A drone's camera gimbal needs 4,000 of these arms a year, each turning under a fixed yaw housing and carrying the roll motor behind the cameras. From the crossing of roll and pitch axes (y up, z forward), the yaw axis stands at z −9.2 and the housing's face at y 41.8, with a stop groove 2 wide, 1.6 deep and 223° long between the centres of its round ends, behind the axis at radius 11.3; a Ø18.4 magnet ring ends at y 37.4, a Ø18.6 shaft flange lands from below at y 34.9 with three M1.6 screws on radius 7.75, and on the roll axis the yoke turns ahead of z −37.3 and a Ø15.2 stator spigot's flange lands at z −40.5, with three M1.6 screws and a Ø1 pin on radius 8.8. Four cables run from yaw shaft to roll joint under a cover, yoke pods swing up to y 31.4, roll tabs land at x ±6.1, y 10.6 to 11.7, and the arm takes 25 N at the datum and 1 N m at each stop.

The arm joins two motor seats at right angles and hides cables between them, so I cast it in A380 and machine only the seats and part of the channel. Three straight slides form the rest.

A bar 12.2 mm wide puts its sides at x ±6.1 for the roll tabs, and its edges are left square there. Its underside lies at y 31.5, just above the pods at their highest.

The cups are Ø24.2 for yaw and Ø23.2 for roll. Four cored pockets leave the magnet ring on four lands and keep the cup's wall at 1.15 mm. Machined seats are cast with 0.3 mm of stock.

The cable channel is cored along the top and milled 8.6 mm wide down the leg, over a 1.3 mm floor. It stays open, so cables are laid in rather than threaded, and a rebate takes the cover. A cast lug, 1.4 mm wide and 1.7 high, runs in the housing's groove.

CAD program (CadQuery, mm):

```python
"""Yaw arm."""

import math
import cadquery as cq

DRAFT = 1.5
STOCK = 0.3  # on cast faces that are machined
LEAD_IN = 0.3
COVER_T = 1.1
SEAT_PLAY = 0.2  # across the bonded end cap
M16 = 1.6
PIN_D = 1
YAW_Z = -9.2
GAP = 0.4
ROTOR_D = 18.4
SEAT_WALL, SEAT_POCKET_ARC, SEAT_POCKET_FLOOR = 1.15, 56, -3.4  # the magnet ring is held by four lands
ROTOR_FLOOR, HUB_SEAT, FLOOR_BORE = -4.4, -6.9, 12.2  # the floor of the turning link; the front bearing reaches through it
HUB_D, HUB_T, HUB_SCREW_R = 18.6, 1, 7.75  # the shaft's flange, piloted by its rim
WEB_WINDOW_R, WINDOW_CUTTER, WEB_WINDOW_ARC = 6.2, 4, 40  # lightening, between the screws
WEB_T, PILOT_D, SEAT_D, STATOR_SCREW_R, STATOR_PIN_TURN = 2.8, 15.2, 20.7, 8.8, 15
HUB_BACK = HUB_SEAT - HUB_T
YAW_Y, CUP_D, ARM_UNDER, ARM_TOP = 41.8, 24.2, 31.5, 38.5
ARM_W, ARM_WALL, ARM_EDGE = 12.2, 1.3, 0.6
ARM_KNEE_Y, ARM_BACK, ARM_CROOK_Z, ARM_SHOULDER_Z = 22.3, -43, -32.8, -35.3
ARM_CORE_R, LEG_END_Y, LEG_LEDGE, LEG_CUTTER = 10.4, 6, 0.5, 8  # the cable channel: cored along the top, milled down the leg
ARM_COVER_END = 12.8  # it passes the yoke as it goes on last
YAW_STOP_R = 11.3
YAW_STOP_W = 1.4
YAW_STOP_H = 1.7
YAW_LUG_ARC = 16
ROLL_Z, ROLL_D, ROLL_BACK = -37.7, 23.2, -45.3
STOP_LAND_Y = (9, 13)  # the arm's edges are square where the roll tabs land
CAP_D, CAP_T = 21.3, 0.5
POD_EDGE = 0.8
COVER_R = 10.5
COVER_LEDGE = 0.6
YAW = cq.Plane(origin=(0, YAW_Y, YAW_Z), xDir=(0, 0, 1), normal=(0, 1, 0))
ROLL = cq.Plane(origin=(0, 0, ROLL_Z), xDir=(0, -1, 0), normal=(0, 0, -1))
YAW_OUTSIDE = ARM_UNDER - YAW_Y
ROLL_DEPTH = ROLL_Z - ROLL_BACK


def polar(r, angle):
    return r * math.cos(math.radians(angle)), r * math.sin(math.radians(angle))


def circle_of(r, count=3, start=0):
    return [polar(r, start + k * 360 / count) for k in range(count)]


def lean(length, angle=DRAFT):
    return length * math.tan(math.radians(angle))


STATOR_SCREWS, HUB_SCREWS = circle_of(STATOR_SCREW_R), circle_of(HUB_SCREW_R)
BETWEEN_SCREWS = (60, 180, 300)
STATOR_PIN_AT = polar(STATOR_SCREW_R, STATOR_PIN_TURN)


def turn(profile, plane):
    """Revolves (radius, z) corners about the plane's normal."""
    section = cq.Plane(origin=plane.origin, xDir=plane.xDir, normal=plane.yDir * -1)
    return cq.Workplane(section).polyline(profile).close().revolve(360, (0, 0, 0), (0, 1, 0))


def drum(d, start, end, plane, at=((0, 0),)):
    """A round boss or hole from start to end, at each point of at."""
    return cq.Workplane(plane).workplane(offset=start).pushPoints(at).circle(d / 2).extrude(end - start)


def arc_slots(plane, offset, r, arc, width, angles):
    """Outlines of curved slots about the plane's origin, one at each angle."""
    slots = cq.Workplane(plane).workplane(offset=offset)
    inner, outer = r - width / 2, r + width / 2
    for angle in angles:
        first, last = angle - arc / 2, angle + arc / 2
        (x0, y0), (dx0, dy0) = polar(r, first), polar(width / 2, first - 90)
        (x1, y1), (dx1, dy1) = polar(r, last), polar(width / 2, last + 90)
        slots = (
            slots.moveTo(*polar(outer, first))
            .threePointArc(polar(outer, angle), polar(outer, last))
            .threePointArc((x1 + dx1, y1 + dy1), polar(inner, last))
            .threePointArc(polar(inner, angle), polar(inner, first))
            .threePointArc((x0 + dx0, y0 + dy0), polar(outer, first))
            .close()
        )
    return slots


def stator_seat(body, plane, depth):
    """Pilot bore, clocking pin's hole and tapped web for the stator carrier, and the recess for the end cap."""
    pilot, seat = PILOT_D / 2, SEAT_D / 2
    return (
        body.cut(turn([(0, -GAP), (pilot, -GAP), (pilot, WEB_T - LEAD_IN), (pilot + LEAD_IN, WEB_T), (seat, WEB_T), (seat, depth), (0, depth)], plane))
        .cut(drum(CAP_D + SEAT_PLAY, depth - CAP_T, depth, plane))
        .cut(drum(M16, -GAP, WEB_T, plane, STATOR_SCREWS))
        .cut(drum(PIN_D, -GAP, WEB_T, plane, [STATOR_PIN_AT]))
    )


def web_windows(body, plane):
    windows = arc_slots(plane, -GAP, WEB_WINDOW_R + WINDOW_CUTTER / 2, WEB_WINDOW_ARC, WINDOW_CUTTER, BETWEEN_SCREWS)
    return body.cut(windows.extrude(GAP + WEB_T))


def seat_pocket(outside_d, middle, inset):
    """Outline of a pocket between two lands, drawn in by inset all round."""
    half = SEAT_POCKET_ARC / 2
    x, y = polar(inset / math.sin(math.radians(half)), middle)
    (ax, ay), (bx, by) = polar(outside_d, middle - half), polar(outside_d, middle + half)
    pocket = (
        cq.Sketch()
        .circle(outside_d / 2 - SEAT_WALL - inset)
        .polygon([(x, y), (x + ax, y + ay), (x + bx, y + by), (x, y)], mode="i")
        .vertices()
        .fillet(0.8 - inset)
        .reset()
    )
    return pocket.faces().val().outerWire()


def cored_rotor_seat(body, plane, outside_d):
    depth = -GAP - SEAT_POCKET_FLOOR
    for k in range(4):
        middle = 45 + 90 * k
        mouth = seat_pocket(outside_d, middle, 0)
        floor = seat_pocket(outside_d, middle, lean(depth, 3)).moved(cq.Location((0, 0, -depth)))
        pocket = cq.Solid.makeLoft([mouth, floor], True)
        body = body.cut(cq.Workplane(obj=pocket.moved(cq.Location(plane) * cq.Location((0, 0, -GAP)))))
    return body


def rotor_seat(body, plane):
    """Bore for the magnet ring, and the floor's bore and tapped holes for the shaft."""
    ring = ROTOR_D / 2
    return (
        body.cut(turn([(0, -GAP), (ring + LEAD_IN, -GAP), (ring, -GAP - LEAD_IN), (ring, ROTOR_FLOOR), (0, ROTOR_FLOOR)], plane))
        .cut(drum(FLOOR_BORE, ROTOR_FLOOR, HUB_BACK, plane))
        .cut(drum(M16, ROTOR_FLOOR, HUB_BACK, plane, HUB_SCREWS))
    )


def hub_seat(body, plane, outside):
    """The cover's rebate, room for screw heads and cables, and the pilot for the shaft's flange."""
    room, pilot, ledge = COVER_R - COVER_LEDGE, HUB_D / 2, outside + COVER_T
    return body.cut(turn([(0, outside), (COVER_R, outside), (COVER_R, ledge), (room, ledge), (room, HUB_BACK), (pilot, HUB_BACK), (pilot, HUB_SEAT), (0, HUB_SEAT)], plane))


ARM_CHANNEL = ARM_W / 2 - ARM_WALL
ARM_COVER_TIP = ROLL_Z - lean(ARM_KNEE_Y - ARM_COVER_END, 1)  # the cover's leg leans for draft
ARM_FLOOR = [(0, ARM_BACK + ARM_WALL), (ARM_KNEE_Y - 0.3, ARM_BACK + ARM_WALL), (ARM_TOP - ARM_WALL - 1, ARM_SHOULDER_Z + 0.4), (ARM_TOP - ARM_WALL, ARM_SHOULDER_Z + 2), (ARM_TOP - ARM_WALL, 0)]
LEG_FLOOR, LEG_REBATE, LEG_REBATE_TOP = ARM_FLOOR[0][1], ARM_COVER_TIP - COVER_T, ARM_KNEE_Y + 5.4
LEG_RAMP = (ARM_FLOOR[2][0] - ARM_FLOOR[1][0]) * (ROLL_Z + STOCK - LEG_FLOOR) / (ARM_FLOOR[2][1] - LEG_FLOOR), ROLL_Z + STOCK - LEG_FLOOR  # its run and rise


def drafted_bar(outline, width, edge):
    """An outline thickened to both sides of the parting, with draft and rounded edges."""
    return (
        cq.Workplane("YZ")
        .placeSketch(outline)
        .extrude(width / 2, taper=DRAFT)
        .faces(">X")
        .edges()
        .fillet(edge)
        .mirror("YZ", union=True)
    )


def corners(*points):
    """Selects the two vertices at the given points of a sketch."""
    first, second = (cq.selectors.NearestToPointSelector((x, y, 0)) for x, y in points)
    return first + second


def yaw_arm_casting():
    shoulder, heel = (ARM_TOP, ARM_SHOULDER_Z), (ARM_KNEE_Y, ARM_BACK)
    knee, crook = (ARM_KNEE_Y, ROLL_Z), (ARM_UNDER, ARM_CROOK_Z)
    side = (
        cq.Sketch()
        .polygon([(0, ARM_BACK), heel, shoulder, (ARM_TOP, YAW_Z), (ARM_UNDER, YAW_Z), crook, knee, (0, ROLL_Z), (0, ARM_BACK)])
        .vertices(corners(shoulder, heel))
        .fillet(3.5)
        .reset()
        .vertices(corners(knee, crook))
        .fillet(0.5)
        .reset()
    )
    arm = (
        drafted_bar(side, ARM_W, ARM_EDGE)
        .union(drum(CUP_D, YAW_OUTSIDE, -GAP, YAW))
        .union(drum(ROLL_D, 0, ROLL_DEPTH, ROLL).faces("<Z").edges().fillet(POD_EDGE))
    )
    # draft on the roll cup's face, beside the leg
    arm = arm.cut(
        cq.Workplane("XZ")
        .polyline([(ARM_W / 2, ROLL_Z), (ROLL_D, ROLL_Z - lean(ROLL_D - ARM_W / 2, 1)), (ROLL_D, ROLL_Z + 1)])
        .close()
        .extrude(ROLL_D / 2, both=True)
        .mirror("YZ", union=True)
    )
    lug = [
        arc_slots(YAW, h - GAP, YAW_STOP_R, YAW_LUG_ARC, YAW_STOP_W - 2 * lean(h), [180]).val()
        for h in (0, YAW_STOP_H)
    ]
    arm = arm.union(cq.Workplane(obj=cq.Solid.makeLoft(lug, True)))
    arm = arm.union(
        cq.Workplane(origin=(0, STOP_LAND_Y[0], ROLL_Z - 2 * ARM_EDGE))
        .box(ARM_W, STOP_LAND_Y[1] - STOP_LAND_Y[0], 2 * ARM_EDGE, centered=(True, False, False))
    )
    arm = cored_rotor_seat(arm, YAW, CUP_D)
    # Cable channel along the top of the arm, cored straight from below
    near = YAW_Z - ARM_CORE_R + lean(ARM_TOP - ARM_KNEE_Y, 1)
    mouth = cq.Sketch().rect(near - ROLL_Z - 0.1, 2 * ARM_CHANNEL + 0.4).vertices().fillet(1)
    from_below = (
        cq.Workplane("ZX", origin=(0, ARM_KNEE_Y, (near + ROLL_Z) / 2))
        .placeSketch(mouth)
        .extrude(ARM_TOP - ARM_WALL - ARM_KNEE_Y, taper=1)
    )
    above_floor = cq.Workplane("YZ").polyline([*ARM_FLOOR, (0, 0)]).close().extrude(ARM_W, both=True)
    arm = arm.cut(from_below.intersect(above_floor))
    # the channel opens into the hub's recess
    return arm.cut(
        cq.Workplane("ZX", origin=(0, ARM_UNDER, near + 1))
        .rect(5, 2 * ARM_CHANNEL - 0.1)
        .extrude(HUB_SEAT - STOCK - YAW_OUTSIDE, taper=DRAFT)
    )


def leg_pocket(half, top_y, floor):
    """A face of what the cutter clears in the leg, at one depth."""
    pocket = cq.Sketch().rect(2 * half, top_y - LEG_END_Y).vertices().fillet(LEG_CUTTER / 2).reset()
    return pocket.faces().val().moved(cq.Location((0, (LEG_END_Y + top_y) / 2, floor)))


arm = yaw_arm_casting()
arm = rotor_seat(arm, YAW)
arm = hub_seat(arm, YAW, YAW_OUTSIDE)
arm = stator_seat(arm, ROLL, ROLL_DEPTH)
arm = web_windows(arm, ROLL)
# Down the leg the channel is milled, with a rebate for the cover and a ramp into the cored part
channel = leg_pocket(ARM_CHANNEL - LEG_LEDGE, ARM_FLOOR[1][0], LEG_FLOOR)
rebate = leg_pocket(ARM_CHANNEL, LEG_REBATE_TOP, LEG_REBATE)
arm = (
    arm.cut(cq.Workplane(obj=cq.Solid.extrudeLinear(channel, cq.Vector(0, 0, LEG_RAMP[1]))))
    .cut(cq.Workplane(obj=cq.Solid.extrudeLinear(channel, cq.Vector(0, *LEG_RAMP))))
    .cut(cq.Workplane(obj=cq.Solid.extrudeLinear(rebate, cq.Vector(0, 0, 2 * COVER_T))))
)

result = arm
```
